We need covers for both sides of a robot's forearm, two per robot and 3,000 a year. They hide a belt drive on the right and plugs on the left.

Measure x from the wrist axis, forward positive, z up from the forearm's centreline, and y outward from its mid-plane. Each side of the forearm is flat at y = 46.5 and symmetrical above and below. Its outline is a 35 mm radius round the wrist axis, grows to 78 mm high near x = -80, and narrows to 37 mm at x = -137. The elbow's rim starts at x = -138.5.

M3 threads are at (x, z) = (-78, 33), (-78, -33) and (29, 0). Pulleys reach y = 55.2. When the arm folds, its neighbour passes just beyond y = 60. Indoor use; no load but handling and knocks.

Both sides have the same outline and screws, and these are symmetrical about the centreline. One moulding therefore fits left and right when turned over, and 3,000 a year pay for one mould. PC-ABS is tough enough for knocks.

The outer face lies at y = 58 and the wall is 2 mm, so the inside is at 56. That clears the pulleys by 0.8 mm and leaves 2 mm to the passing neighbour.

The three screws sit in notches that are open to the edge, with 6 mm of plastic under each head. Open notches draw straight out of the mould. The rim is flat, so the mould parts there in two plates. The rear tip is cut off flat at x = -136. The gate goes on that flat, where the elbow's rim faces it.

The model, in FreeCAD:

```python
"""Forearm cover."""

import math
import FreeCAD as App
import Part
from FreeCAD import Vector

DRAFT = math.tan(math.radians(1.5))
FOREARM_SEAM = 46.5
FOREARM_FACE = 58
FOREARM_ROWS = [(-152, 50, 48, 2), (-137.5, 50, 50, 2), (-122, 49, 57, 2.2), (-103, 47, 68, 2.5), (-78, 44, 75, 2.7), (-50, 42, 78, 2.8), (-22, 40, 78, 2.8), (0, 38.5, 78, 2.8)]
FOREARM_COVER_WALL = 2
FOREARM_GATE_X = -136  # the flat on a cover's rear tip that takes the gate, behind the elbow's rim
CLEARANCE = {2.5: 2.9, 3: 3.4, 4: 4.5, 5: 5.5, 8: 9}
FOREARM_SCREWS = [(-78, 33, 12), (-78, -33, 12), (29, 0, 12)]


def left(x, y, z, turn=0):
    """On the cable side, looking outward."""
    return App.Placement(Vector(x, y, z), App.Rotation(Vector(1, 0, 0), -90) * App.Rotation(Vector(0, 0, 1), turn))


def each(value, count):
    return value if isinstance(value, list) else [value] * count


def loop(outline, y, inset=0):
    """A closed curve through a counter-clockwise (x, z) outline, at y and set in by inset: one number, or one for each point."""
    points = [Vector(x, 0, z) for x, z in outline]
    steps = [(b - a).Length for a, b in zip(points, points[1:] + points[:1])]
    moved = []
    for k, (p, by) in enumerate(zip(points, each(inset, len(points)))):
        way = (p - points[k - 1]).normalize() * steps[k] + (points[(k + 1) % len(points)] - p).normalize() * steps[k - 1]
        way.normalize()
        moved.append(p + Vector(-way.z * by, y, way.x * by))
    curve = Part.BSplineCurve()
    curve.interpolate(Points=moved, PeriodicFlag=True, Parameters=[float(sum(steps[:k])) for k in range(len(steps) + 1)])
    curve.setOrigin(len(points) // 2 + 1)  # the curve starts at the nose, within the front screw's boss
    return Part.Wire([curve.toShape()])


def skin(*bands):
    """A solid from bands of closed curves: each band is one smooth face, and the first and last curves are flat."""
    faces = [f for band in bands for f in Part.makeLoft(band, False, False, False, 8).Faces]
    shell = Part.Compound([Part.Face(bands[0][0]), *faces, Part.Face(bands[-1][-1])])
    shell.sewShape()
    return Part.Solid(shell.Shells[0])


def one(shape):
    """The main solid that a cut leaves."""
    return max(shape.Solids, key=lambda s: s.Volume)


def forearm_side(y):
    """The upper half of the forearm's outline at y, from the nose backward."""
    top = [(x, high * (1 - (abs(y) / half) ** n) ** (1 / n)) for x, high, half, n in FOREARM_ROWS[::-1]]
    return [(top[0][1] * math.cos(math.radians(a)), top[0][1] * math.sin(math.radians(a))) for a in (0, 30, 60)] + top


def forearm_cover_form(wall=0):
    top = forearm_side(FOREARM_SEAM)[:-2] + [(-133, 18)]
    outline = [(-137, 0)] + [(x, -z) for x, z in top[:0:-1]] + top
    face = FOREARM_FACE - wall
    edge = [loop(outline, face - drop, [inset + 0.75 * wall + 3 * (x < -130) for x, z in outline]) for drop, inset in ((1.5, 3.6), (0.4, 4.5), (0, 5.8))]
    return skin([loop(outline, FOREARM_SEAM - bool(wall), 0.9 * wall), edge[0]], edge)


def rounded(length, width, r, x, z):
    """A rectangle with round corners, centred on x at height z."""
    a, b = length / 2 - r, width / 2 - r
    centres = [(a, b), (-a, b), (-a, -b), (a, -b)]
    arcs = [Part.makeCircle(r, Vector(x + u, v, z), Vector(0, 0, 1), 90 * k, 90 * k + 90) for k, (u, v) in enumerate(centres)]
    edges = []
    for arc, following in zip(arcs, arcs[1:] + arcs[:1]):
        edges += [arc, Part.makeLine(arc.Vertexes[-1].Point, following.Vertexes[0].Point)]
    return Part.Wire(edges)


def notch(at, width, low):
    """A drafted slot from a screw out through the cover's side."""
    solid = Part.makeLoft([rounded(16 + width + h * DRAFT, width + h * DRAFT, width / 2 - 0.3, 8, h) for h in (low, 16)], True)
    solid.Placement = at
    return solid


bosses, holes = [], []
for x, z, length in FOREARM_SCREWS:
    at, head = left(x, FOREARM_SEAM, z, -math.copysign(90, z) if z else 0), length - 6
    bosses.append(notch(at, 9.5, 0))
    hole = Part.makeCone(CLEARANCE[3] / 2, (CLEARANCE[3] + 0.2) / 2, head + 1)
    hole.Placement = at
    holes += [notch(at, 6.5, head), hole]

outer = one(forearm_cover_form().common(Part.makeBox(500 - FOREARM_GATE_X, 1000, 1000, Vector(FOREARM_GATE_X, -500, -500))))
room = one(forearm_cover_form(FOREARM_COVER_WALL).cut(bosses))

result = one(outer.cut(room).cut(holes))
Part.show(result)
```
